Each finger of an air-driven glove is bent by a chain of soft bellows along its back. Design the length that spans one joint and the bone beyond it.

Measured along its centre line from the first clip, three clips hold it at 0, 23.5 and 43.5 mm. Each is 6 mm wide with a 10.4 mm seat. At rest the line bends 27° between the first two clips and 8° between the others, all in one plane; the joint then stands at 35°. The joint lies under the first span, 16.5 mm below the line, and moves from straight to 80°.

At the first clip the previous length offers a 9.2 mm socket, 5.3 mm deep. At the last, the next length brings a 9.1 mm spigot, 5 mm long. Pressure runs from −60 to 120 kPa; we want 10 N of push at 100 kPa. Cloth lies 10.5 mm below the line and the next finger's bellows 22 mm to the side. Each clip's sewn foot reaches 4.3 mm out under the folds and stands up to 1.4 mm above the cloth. 80,000 a year.

Ten newtons at 100 kPa need 100 mm². Crests of 16.5 mm and roots of 9.2 mm, less the wall, give a mean radius of 5.98 mm and 112 mm², or 11.2 N with the folds at rest. The crests clear the cloth by 2.2 mm and the clips' feet by 0.7 mm.

Five folds lie over the joint and four over the bone. Straightening from 35° takes 0.61 × 16.5 = 10.1 mm out. The five can close by slightly less, so the four beside them give the rest. Bending on to 80° adds 45°, or 13 mm; the five could unfold by over 20 mm. At 0.5 N/mm that stretch takes 6.5 N off the push: the 10 N are there at 35°, but only 4.7 N are left at 80°. There the need is missed, and this size cannot meet it: the whole chain must grow, clips and laps with it. Crests of 20 mm and roots of 12 mm, on a line 12.3 mm above the cloth, give 17.9 N. At the same 0.5 N/mm they lose 7.2 N by 80° and keep 10.7 N, still 2 mm clear of the next finger's bellows.

It is blow moulded in soft PVC, with a 0.5 mm wall in the folds. As it bends in one plane, the mould parts there. The necks keep 1 mm, so they stay firm in the clips, and one can be reamed to a 9.2 mm socket with 0.6 mm left. The other end is a 9.1 mm spigot for solvent bonding. Small dots beside both laps show which way is up.

An even parison cannot give both walls. The folds hold 49 mm³ of PVC in each millimetre of length and the necks 30 mm³, so the folds would come out at 0.3 mm, with about a fifth of the stiffness. The parison must be programmed to about 2.3 mm under the folds and 1.2 mm at the necks, and the first mouldings cut open and measured.

CAD program (build123d, mm):

```python
"""Middle bellows. The origin is the middle of the last clip, not the first; X points to the fingertip and Z away from the finger."""

import functools
import math
from build123d import *

CREST_R, NECK_R = 8.25, 5.2
ROOT_R, BELLOWS_WALL = 4.6, 0.5  # in PVC of 95 Shore A, five folds have 0.5 N/mm and stay in line up to 150 kPa
NECK_WALL = 1  # necks and spigots are hardly blown out, and keep most of the parison's wall
CREST, ROOT_LAND = [(0.35, CREST_R), (0.75, CREST_R - 0.45)], 0.4  # half a crest as (x, radius): the radii of crests and roots are drawn as facets
CREST_INSIDE = [(0.32, CREST_R - 0.7)]
LAP_D, LAP_DEPTH, LAP_PLAY, LAP_LEAD = 9.2, 5.3, 0.1, 0.3  # the reamed socket in a length's last neck
LAP_DRILL_D, LAP_DRILL_DEPTH = 9, LAP_DEPTH + 0.5
SPIGOT_R, SPIGOT_L, SPIGOT_BORE = (LAP_D - LAP_PLAY) / 2, 5, 6  # sized by the mould, and solvent-bonded in the socket before it
DOT_R, DOT_SET, DOT_Z = 1, 1.2, 6.7  # a dot beside each lap marks the length's back, and is set to its mark on the bonding nest
BEAD_R = 6.4  # only on the closed end of the finger's last length; this length has none
CLIP_W = 6
CAP_DEPTH = 4.6
LENGTHS = {
    "root": [(10, 22, 4)],
    "knuckle": [(20, 24, 5), (8, 24.5, 4)],
    "middle": [(27, 23.5, 5), (8, 20, 4)],
    "short": [(27, 23.5, 5)],
    "tip": [(22, 22.5, 5), (8, 20, 4)],
}


def along(folds, part, beyond=0):
    """A place on a group's centre line: part 0 to 1 through its folds, and so far straight on. The group's middle is the origin."""
    bend, pitch, _ = folds
    radius = (pitch - CLIP_W) / math.radians(bend)
    return Pos(0, 0, -radius) * Rot(0, bend * (part - 0.5), 0) * Pos(beyond, 0, radius)


def chain(kind, first=Location()):
    """The places of a length's clips, and of the groups between them."""
    clips, middles = [first], []
    for folds in LENGTHS[kind]:
        middles.append(clips[-1] * along(folds, 0, -CLIP_W / 2).inverse())
        clips.append(middles[-1] * along(folds, 1, CLIP_W / 2))
    return clips, middles


def own_chain(kind):
    """A length about its own origin, which is the clip at the end that it is blown through."""
    return chain(kind, Location() if kind == "tip" else chain(kind)[0][-1].inverse())


def bellows_skin(kind, wall=0.0, more=0):
    """A length of bellows less a wall: spigot, folds and necks, and a socket or the closed tip. Its open end runs on by more."""
    clips, middles = own_chain(kind)
    crest, neck = (CREST_INSIDE, NECK_WALL) if wall else (CREST, 0)

    def root(radius, land, thick):
        return [(land + 0.2 * wall, radius - thick), (land + wall, radius - 0.2 * wall)] if wall else [(land, radius)]

    def both_ways(place, half):
        return [(place * Pos(side * x, 0, 0), radius) for side in (-1, 1) for x, radius in half[::side]]

    start = [(0 if kind == "tip" else wall, SPIGOT_R - neck)] if wall else [(0, SPIGOT_R - LAP_LEAD), (3 * LAP_LEAD, SPIGOT_R)]
    if kind == "tip" and more:
        start.insert(0, (-more, start[0][1]))
    rings = [(spigot_end(kind) * Pos(x, 0, 0), radius) for x, radius in start]
    for k, (folds, middle) in enumerate(zip(LENGTHS[kind], middles)):
        count = folds[2]
        rings += [(middle * along(folds, 0, x), radius) for x, radius in root(NECK_R if k else SPIGOT_R, 0.05, neck)]
        for fold in range(count):
            rings += both_ways(middle * along(folds, fold / count), root(ROOT_R, ROOT_LAND / 2, wall)) if fold else []
            rings += both_ways(middle * along(folds, (fold + 0.5) / count), crest)
        rings += [(middle * along(folds, 1, -x), radius) for x, radius in root(NECK_R, 0.05, neck)[::-1]]
    bead = [(CLIP_W / 2 + 0.1 + wall, NECK_R - neck), (CLIP_W / 2 + 0.2 + wall, BEAD_R - wall), (CAP_DEPTH - wall, BEAD_R - wall)]
    rings += [(clips[-1] * Pos(x, 0, 0), radius) for x, radius in (bead if kind == "tip" else [(CLIP_W / 2 + more, NECK_R - neck)])]
    return Solid.make_loft([Wire.make_circle(radius, Plane.YZ).moved(place) for place, radius in rings], ruled=True)


def spigot_end(kind):
    """The end of a length's spigot, X into the bellows."""
    return own_chain(kind)[0][0] * Pos(CLIP_W / 2 - SPIGOT_L, 0, 0)


def lap_dots(kind):
    """The dots on the folds next to a length's spigot and socket."""
    clips = own_chain(kind)[0]
    ends = [(clips[0], 1)] if kind == "tip" else [(clips[0], 1), (clips[-1], -1)]
    return [Solid.make_sphere(DOT_R).moved(clip * Location((side * (CLIP_W / 2 + DOT_SET), 0, DOT_Z), (0, 0, 90))) for clip, side in ends]


@functools.cache
def bellows(kind):
    with BuildPart() as length:
        add(bellows_skin(kind))
        add(lap_dots(kind))
        add(bellows_skin(kind, BELLOWS_WALL, 1), mode=Mode.SUBTRACT)
        if kind != "tip":
            with Locations(spigot_end(kind)):  # the spigot is blown shut and then opened
                Cylinder(SPIGOT_BORE / 2, 4 * BELLOWS_WALL, rotation=(0, 90, 0), mode=Mode.SUBTRACT)
            with Locations(Plane.YZ.offset(CLIP_W / 2)):
                Hole(LAP_DRILL_D / 2, LAP_DRILL_DEPTH)
                CounterSinkHole(LAP_D / 2, LAP_D / 2 + LAP_LEAD, LAP_DEPTH, 90)
    return length.part


result = bellows('middle')
```
